A stepper motor needs a rear cap that carries the rear bearing, anchors the tie screws and lets the leads out. From the stator's end face, the Ø35 bearing reaches 10.5 mm, followed by a Ø34.9 × 1.5 shim and a Ø31.5 wave washer, 2 mm high as fitted, which must not be pressed more than 0.2 mm further. The cap centres on the stator's Ø50 bore within 0.02 mm. Four M4 screws at (38.3, 24.5) and its quarter turns reach 9.4 mm past the face and pull 1.6 kN each. Wiring fills the space from Ø53 to 77.2 mm across an octagon's flats, 12.8 mm deep, with a 1 mm insulating sheet beyond it. On the +y side a grommet needs an opening 10 mm wide and 12 mm deep from the face. During assembly a guide pin must reach the Ø14 shaft end, 16 mm from the face. The bearing load is 62 N; 30,000 caps are made a year.

The cap is die-cast in A380, parted at the stack face. The lead notch opens to that face and narrows by 2.5° a side, so the die needs no slide for it.

One chucking turns the stack face, the Ø49.97 spigot, the Ø35.02 seat and the well behind it. The seat is 12.2 mm deep and the shim's back lies at 12 mm, so the shoulder stops the shim after 0.2 mm. The wave washer sits beyond it in a Ø32 well, 1.8 mm deep.

The octagonal room is 14 mm deep, which takes the wiring and its sheet and leaves a 3 mm floor in a 17 mm cap. A Ø18 centre hole admits the guide pin, and the shaft ends 1 mm short of the cap's outer face. The M4 threads are tapped 12 mm deep in holes drilled right through. About 9 mm engages, more than twice the screw's diameter, which suits aluminium.

CAD program (FreeCAD, mm):

```python
"""Rear cap."""

import FreeCAD as App
import Part
from FreeCAD import Vector
from math import cos, radians, sin, tan

SIDE = 85.8
CAP_LENGTH = 17
RECESS = 14
RECESS_R = 6.5
CORNER_R = 3.5
SHAFT_HOLE = 18
TIE_AT = (-38.3, 24.5)
TIE_D = 4
TIE_HOLE = 4.5
TAP_DRILL, TAP_DEPTH = 3.3, 12
OUTER_DRAFT, CORE_DRAFT, PIN_DRAFT = 1, 2.5, 2
FACE_STOCK, BORE_STOCK = 0.8, 0.4
REAR_EDGE_R = 1
HOLLOW, HOLLOW_R = 39.7, 6  # octagonal room for the coil ends, to its flats
FRONT_FLOOR = 13
REAR_FLOOR, REAR_FLOOR_R = 14, 1.5
SPIGOT_D, SPIGOT_HEIGHT, SPIGOT_ROOT = 49.97, 1.5, 0.5  # centres the cap in the stator bore
SEAT_D = 35.02  # H7 for a 6202 outer ring, which slides
WELL_D, WELL_DEPTH = 32, 1.8  # behind the rear seat, it holds the wave washer, and its shoulder stops the shim
LEAD_IN = 0.5  # chamfers and small radii
NOTCH_WIDTH, NOTCH_DEPTH, NOTCH_R = 10, 12, 4
POLES = 8
POLE_ANGLE = 360 / POLES
REAR_SEAT = (REAR_FLOOR - WELL_DEPTH, WELL_D, WELL_DEPTH)


def turned(x, y, angle):
    """The point (x, y) turned about the motor's axis."""
    a = radians(angle)
    return x * cos(a) - y * sin(a), x * sin(a) + y * cos(a)


FRONT_TIES = [turned(*TIE_AT, 90 * k) for k in range(4)]
REAR_TIES = [(-x, y) for x, y in FRONT_TIES]


def rounded(corners, z):
    """A closed wire at height z through corners (x, y, radius)."""
    points = [Vector(x, y, z) for x, y, _ in corners]
    count = len(points)
    bends = []
    for i, (x, y, r) in enumerate(corners):
        at = points[i]
        if r == 0:
            bends.append((at, at, at))
            continue
        before = (points[i - 1] - at).normalize()
        after = (points[(i + 1) % count] - at).normalize()
        half = before.getAngle(after) / 2
        middle = (before + after).normalize()
        bends.append((at + before * (r / tan(half)), at + middle * (r / sin(half) - r), at + after * (r / tan(half))))
    edges = []
    for i, (start, middle, end) in enumerate(bends):
        if corners[i][2] > 0:
            edges.append(Part.Arc(start, middle, end).toShape())
        edges.append(Part.LineSegment(end, bends[(i + 1) % count][0]).toShape())
    return Part.Wire(edges)


def octagon(apothem, radius):
    """Corners of an octagon with a flat behind each pole."""
    return [(*turned(apothem, apothem * tan(radians(POLE_ANGLE / 2)), POLE_ANGLE * k), radius) for k in range(POLES)]


def body_corners(inset=0):
    """The square with recessed corners that stack and caps share, drawn in by inset."""
    half, step = SIDE / 2 - inset, SIDE / 2 - RECESS - inset
    quarter = [(half, step, CORNER_R - inset), (step, step, RECESS_R + inset), (step, half, CORNER_R - inset)]
    return [(*turned(x, y, 90 * k), r) for k in range(4) for x, y, r in quarter]


def lean(length, angle):
    return length * tan(radians(angle))


def spun(points):
    """The solid that an outline of (radius, z) sweeps about the axis."""
    outline = Part.makePolygon([Vector(r, 0, z) for r, z in points + points[:1]])
    return Part.Face(outline).revolve(Vector(0, 0, 0), Vector(0, 0, 1), 360)


def fillet_top(shape, z, radius):
    """Round all edges that lie at height z."""
    return shape.makeFillet(radius, [e for e in shape.Edges if abs(e.CenterOfMass.z - z) < 0.01])


def cap_hollow(floor, floor_r):
    """The cored room round the bearing boss."""
    top = -SPIGOT_HEIGHT - BORE_STOCK
    boss = SPIGOT_D / 2 + BORE_STOCK
    apothem = HOLLOW + lean(-top, CORE_DRAFT)
    inset = lean(floor - top, CORE_DRAFT)
    room = Part.makeLoft([
        rounded(octagon(apothem, HOLLOW_R), top),
        rounded(octagon(apothem - inset, HOLLOW_R - inset), floor)], True, True)
    room = room.cut(Part.makeCone(boss, boss + inset, floor - top, Vector(0, 0, top)))
    return fillet_top(room, floor, floor_r)


def cap_boss():
    """The end of the bearing boss that stands out of the stack face, as cast."""
    top = -SPIGOT_HEIGHT - BORE_STOCK
    return Part.makeCylinder(SPIGOT_D / 2 + BORE_STOCK, SPIGOT_ROOT - top, Vector(0, 0, top))


def cap_turning(floor, step_d, step):
    """What the lathe takes from the inside: spigot, bearing seat, the step behind it and the shaft hole."""
    spigot, seat, hole = SPIGOT_D / 2, SEAT_D / 2, SHAFT_HOLE / 2
    clear, out = -SPIGOT_HEIGHT - 2, CAP_LENGTH + 1
    return spun([
        (0, clear), (spigot + 3, clear), (spigot + 3, SPIGOT_ROOT), (spigot, SPIGOT_ROOT),
        (spigot, LEAD_IN - SPIGOT_HEIGHT), (spigot - LEAD_IN, -SPIGOT_HEIGHT),
        (seat + LEAD_IN, -SPIGOT_HEIGHT), (seat, LEAD_IN - SPIGOT_HEIGHT), (seat, floor),
        (step_d / 2, floor), (step_d / 2, floor + step), (hole, floor + step), (hole, out), (0, out)])


def core_pins(spots, d, start, end):
    """Tapered pins that core holes a little under the size d, which stay as cast."""
    root = d / 2 - BORE_STOCK / 2
    length = end - start
    return [Part.makeCone(root, root - lean(length, PIN_DRAFT), length, Vector(x, y, start)) for x, y in spots]


def notch_corners(start=0):
    """The lead notch, seen along the leads: x across, and the cap's z."""
    half, slope = NOTCH_WIDTH / 2, tan(radians(CORE_DRAFT))
    side = [(half - slope * start, start, 0), (half - slope * NOTCH_DEPTH, NOTCH_DEPTH, NOTCH_R)]
    return side + [(-x, z, r) for x, z, r in reversed(side)]


def lead_notch():
    profile = Part.Face(rounded(notch_corners(start=-FACE_STOCK), -SIDE))
    notch = profile.extrude(Vector(0, 0, SIDE - HOLLOW + 2))
    return notch.rotated(Vector(0, 0, 0), Vector(1, 0, 0), 90)


def rear_casting():
    """The rear cap as it leaves the die, parted at the stack face."""
    inset = lean(CAP_LENGTH, OUTER_DRAFT)
    cap = Part.makeLoft([rounded(body_corners(), 0), rounded(body_corners(inset), CAP_LENGTH)], True, True)
    cap = fillet_top(cap, CAP_LENGTH, REAR_EDGE_R)
    cap = cap.cut(cap_hollow(REAR_FLOOR, REAR_FLOOR_R))
    cap = cap.cut(lead_notch())
    for pin in core_pins(FRONT_TIES, TIE_HOLE, -FACE_STOCK, FRONT_FLOOR):  # blind, to thin the spare lobes
        cap = cap.cut(pin)
    return cap.fuse(cap_boss())


cap = rear_casting()
cap = cap.cut(cap_turning(*REAR_SEAT))  # the shaft's tail ends in the centre hole
for x, y in REAR_TIES:
    cap = cap.cut(Part.makeCylinder(TAP_DRILL / 2, CAP_LENGTH + 2, Vector(x, y, -1)))
    cap = cap.cut(Part.makeCylinder(TIE_D / 2, TAP_DEPTH, Vector(x, y, 0)))

result = cap.removeSplitter()
Part.show(result)
```
